Dust and coolant must be kept out of a 3.5 mm gap in a robot joint, where a standing flange meets a turning housing, both 116 mm across. A split plastic slide ring already covers the inside of the gap; this part goes round it and stands still with the flange.

Heights from the flange's rim:
- slide ring's sleeve: 110.95 mm outside diameter, from 0.3 mm up;
- underside of the slide ring's outward face: 2.9 mm, reaching to 57.8 mm radius.

Requirements:
- hold the sleeve's cut closed;
- press the face upward against the housing with 7 to 10 N, whatever the small errors in the gap;
- go on and come off by hand over the 116 mm rim, for service;
- end about flush with the joint;
- resist oil and coolant;
- 9,000 a year.

It must stretch, seal and act as a soft spring, so it is one moulded ring of NBR, which stands oil.

The free bore is 110.2 mm, 0.75 mm under the sleeve, so the ring grips the sleeve and draws its cut together. Passing the 116 mm rim stretches it by 5 %, easy by hand.

A solid ring filling the height would press hard or not at all with a tenth of a millimetre of error. So the body is only 2.3 mm high, and a thin lip stands on it, leaning inward. The lip is 1.2 mm high and leans 1.25 mm. Measured level, it is 0.5 mm wide at its root and 0.35 mm at its tip; across its slant the rubber is only about 0.35 and 0.24 mm thick. Free, it reaches 3.5 mm, 0.6 mm above the face it presses on, so it bends instead of being crushed. The 7 to 10 N is to be checked on samples, which also settle the rubber's hardness.

The press is this deep because the force grows with it. At 0.6 mm, a tenth of a millimetre either way takes 8.5 N to about 7 or 10 N. A shorter, stiffer lip pressed by only 0.25 mm would go to about 5 or 12 N with the same error.

The outside is 116.3 mm free and about 117 mm when stretched over the sleeve, so it stands half a millimetre proud of the joint.

CAD program (CadQuery, mm):

```python
"""Large flat ring."""

import cadquery as cq

STRETCH, LIP_ROOT, LIP_TIP, LIP_H, LIP_LEAN, LIP_PRESS = 0.75, 0.5, 0.35, 1.2, 1.25, 0.6  # the seams' rubber rings: undersize, and the slanted lip
SLIDE_WALL = 0.8
SLIDE_FACE = 0.6
SLIDE_PLAY = 0.35

r, out, mouth = 58, 65.5, -59
seam_pcd, washer, lip = 100, (9, 0.8), 3  # seam
rim_top = lip - out


def slide_ring_profile():
    """A PTFE angle ring: its sleeve floats round the seam's screws, and its face slides on the housing's mouth."""
    bore, low, top = (seam_pcd + washer[0] + SLIDE_PLAY) / 2, 0.3, mouth - rim_top
    return [(bore + SLIDE_WALL, low), (bore + SLIDE_WALL, top - SLIDE_FACE), (r - 0.2, top - SLIDE_FACE), (r - 0.2, top)], [(bore, low), (bore, top)]


sleeve, face = slide_ring_profile()[0][1]
inner, outer, top = sleeve - STRETCH / 2, r + 0.15, face + LIP_PRESS

result = (
    cq.Workplane("XZ")
    .polyline([
        (outer, 0),
        (outer, top - LIP_H),
        (outer - LIP_LEAN, top),
        (outer - LIP_LEAN - LIP_TIP, top),
        (outer - LIP_ROOT, top - LIP_H),
        (inner, top - LIP_H),
        (inner, 0),
    ])
    .close()
    .revolve(360, (0, 0, 0), (0, 1, 0))
)
```
